Design the fixed pin on which one side of a prosthetic hand's wrist turns. There are two in each hand, so 600 a year.

Measure outward from the steel shim on which it stands. A plastic bush with a 7.0 mm bore turns on it, from 0.15 to 3.75 mm; its outer flange is 10.5 mm across, in an 11.1 mm recess. The hand's outer skin is at 4.85 mm, but on the thumb side it falls to about 4.6 mm at the front edge of the recess, and nothing may stand proud, since sleeves catch. A tapped sleeve, 4.96 mm across, sticks up through the shim to 2.05 mm. An M3 countersunk screw (head 6.72 mm, 90 degrees) goes into it from outside and must clamp your part hard on the shim while the bush stays free. Someone leaning on the hand puts 295 N across it. It gets wet, and it shows, so it should be dark.

The screw has to clamp the journal, not the bush, so the journal is a stepped steel spacer. It is turned from 303 bar in one chucking, then countersunk and blackened.

The running part is 6.92 mm, 0.08 under the bore. About 3.15 mm of it bears, so 295 N gives 295 / (6.92 × 3.15) = 13.5 MPa. A collar of 10.5 mm covers the bush's flange; its inner face stands at 3.9 mm, which leaves 0.15 mm of end play at each end. The end play also lets the hand slide 0.15 mm inward, which brings the lowest skin to 4.6 − 0.15 = 4.45 mm. A collar 0.9 mm thick would end at 4.8 mm, where it could stand 0.35 mm proud and catch a sleeve. So the collar is 0.5 mm thick, for a total length of 4.4 mm, which stays 0.05 mm below the lowest skin.

A 5 mm bore, 2.5 mm deep, centres the foot on the sleeve. The sleeve ends 0.45 mm short of its bottom, so the clamping force goes through the foot to the shim. The screw's head sinks into the outer end, with 0.24 mm of plain hole between countersink and bore.

The model, in CadQuery:

```python
"""Wrist journal."""

import cadquery as cq

LEAD_IN = 0.3
SCREW_HEAD_D = 6.72
SCREW_HOLE_D = 3.4
JOURNAL_D, JOURNAL_PLAY, JOURNAL_BORE_L, COLLAR_D, COLLAR_T, END_PLAY = 7, 0.08, 2.5, 10.5, 0.5, 0.15
BUSH_L = 2.8
BUSH_FLANGE_T = 0.8
PIVOT_D = 5
JOURNAL_L = BUSH_L + BUSH_FLANGE_T + 2 * END_PLAY + COLLAR_T

collar = cq.Workplane("XY").workplane(offset=JOURNAL_L).circle(COLLAR_D / 2).extrude(-COLLAR_T)

journal = (
    cq.Workplane("XY")
    .circle((JOURNAL_D - JOURNAL_PLAY) / 2)
    .extrude(JOURNAL_L)
    .faces("<Z")
    .edges()
    .chamfer(LEAD_IN)
    .union(collar)
    .faces(">Z")
    .workplane()
    .cskHole(SCREW_HOLE_D, SCREW_HEAD_D, 90)
    .faces("<Z")
    .workplane()
    .hole(PIVOT_D, JOURNAL_BORE_L)
)

result = journal
```
